Two status lights on a server's backplane have to show at the front of a drive tray, past the drive. Taking positions ahead of the drive's connector end, out from the tray's centreline and up from its lower face, the LEDs sit 1 behind, 52.3 out, 8 and 14 up. The way forward lies between the tray's rail, whose outer face is 51.55 out, and the bay's wall at 53.5. Below 16 up, the rail ends at 159.4, and the way inward is free ahead of it. Four clips on the rail, 1.0 clear of its face, point forwards with their tips at 10.4, 22.4, 79.3 and 134.6; they start 9.3 up and are 2, 2, 3 and 3 wide. The front panel has two 3.2 mm holes 50.4 out, 4.4 and 10.4 up, from a seat at 171.5 to its face at about 175. The piece is fitted by hand, must be flame class V-0, and is needed 100,000 times a year.

Light has to travel 174 mm through a gap 1.95 wide. Two clear bars, 1.5 × 2.2, do this without wiring. They are moulded as one piece in PC V0, in a polished mould.

The bars run straight beside the rail, above and below the clips. Near the front they shift about 4 mm sideways over 8.4, a slope of 26 degrees. Light along the bar then meets the wall at 64 degrees from its normal, well beyond polycarbonate's critical angle of 39, so it stays inside. The bars end in 3 mm rounds for the panel's holes.

At each clip a web joins the bars. It is 1.0 thick, as high as the clip's gap, and has a ramp at its rear edge. The pipe slides backwards until the webs lie 1.9 under the clips' tips; a shoulder at each tip keeps it from going further. Another web, between the round ends, bears on the panel's seat.

The model, in FreeCAD:

```python
"""Light pipe, drawn in its place in the tray.

x runs to the rear, with the drive's connector end at x = LENGTH; y is out from the tray's centreline, z up from its lower face.
"""

import FreeCAD as App
import Part
from FreeCAD import Vector
from math import sqrt

LENGTH = 147
DRIVE_W = 101.6
T = 0.6
RAIL_IN = DRIVE_W / 2 + 0.15
RAIL_OUT = RAIL_IN + T
CLIPS = [(15, 3), (70.3, 3), (127.2, 2), (139.2, 2)]  # clips for the light pipe: x, width
CLIP_L, CLIP_Z, CLIP_H = 6.5, 9.3, 1.6
CLIP_TIP, CLIP_GRIP = CLIP_L / 2 - CLIP_H * (sqrt(2) - 1), 1.9  # from a clip's middle to its tip, and how far it covers the pipe's web
LED_Y, LED_Z, LED_D = 50.4, (4.4, 10.4), 3
LED_SEAT = -24.5
BAR, BAR_Z, JOG_X, PIPE_X = (1.5, 2.2), (8.1, 14), (-21, -12.6), (-27.7, LENGTH - 0.5)
BAR_Y = RAIL_OUT + BAR[0] / 2


def bar_section(x, y, z):
    dy, dz = BAR[0] / 2, BAR[1] / 2
    return Part.makePolygon([
        Vector(x, y - dy, z - dz),
        Vector(x, y + dy, z - dz),
        Vector(x, y + dy, z + dz),
        Vector(x, y - dy, z + dz),
        Vector(x, y - dy, z - dz),
    ])


def prism(points, direction):
    return Part.Face(Part.makePolygon(points + points[:1])).extrude(direction)


pipe = []
for bar_z, led_z in zip(BAR_Z, LED_Z):
    bar = Part.makeLoft(
        [
            bar_section(JOG_X[0], LED_Y, led_z),
            bar_section(JOG_X[1], BAR_Y, bar_z),
            bar_section(PIPE_X[1], BAR_Y, bar_z),
        ],
        True,  # solid
        True,  # ruled
    )
    led = Part.makeCylinder(LED_D / 2, JOG_X[0] - PIPE_X[0], Vector(PIPE_X[0], LED_Y, led_z), Vector(1, 0, 0))
    led = led.makeChamfer(0.4, [e for e in led.Edges if e.CenterOfMass.x < PIPE_X[0] + 0.01])
    pipe += [bar, led]

# at each clip a web with a ramp, under its springy tip only, a shoulder that stops at that tip, and a cheek that sets the pipe's height
for x, width in CLIPS:
    tip, face, cheek = x - CLIP_TIP, RAIL_OUT + CLIP_H - T, CLIP_Z + width + 0.1
    front, shoulder, rear = tip - 1.5, tip - 0.3, tip + CLIP_GRIP
    web = prism(
        [
            Vector(px, py, BAR_Z[0])
            for px, py in [(front, RAIL_OUT), (rear, RAIL_OUT), (rear, face - 0.2), (rear - 0.5, face), (front, face)]
        ],
        Vector(0, 0, BAR_Z[1] - BAR_Z[0]),
    )
    seat = prism(
        [
            Vector(px, RAIL_OUT, pz)
            for px, pz in [(front, BAR_Z[0]), (shoulder, BAR_Z[0]), (shoulder, cheek), (rear - 0.8, cheek), (rear, cheek + 0.4), (rear, BAR_Z[1]), (front, BAR_Z[1])]
        ],
        Vector(0, BAR[0], 0),
    )
    pipe += [web, seat]

# web that bears on the bezel
bezel_web = Part.makeBox(2.9, 2 * 0.7, LED_Z[1] - LED_Z[0], Vector(LED_SEAT + 0.1, LED_Y - 0.7, LED_Z[0]))

result = bezel_web.multiFuse(pipe).removeSplitter()
Part.show(result)
```
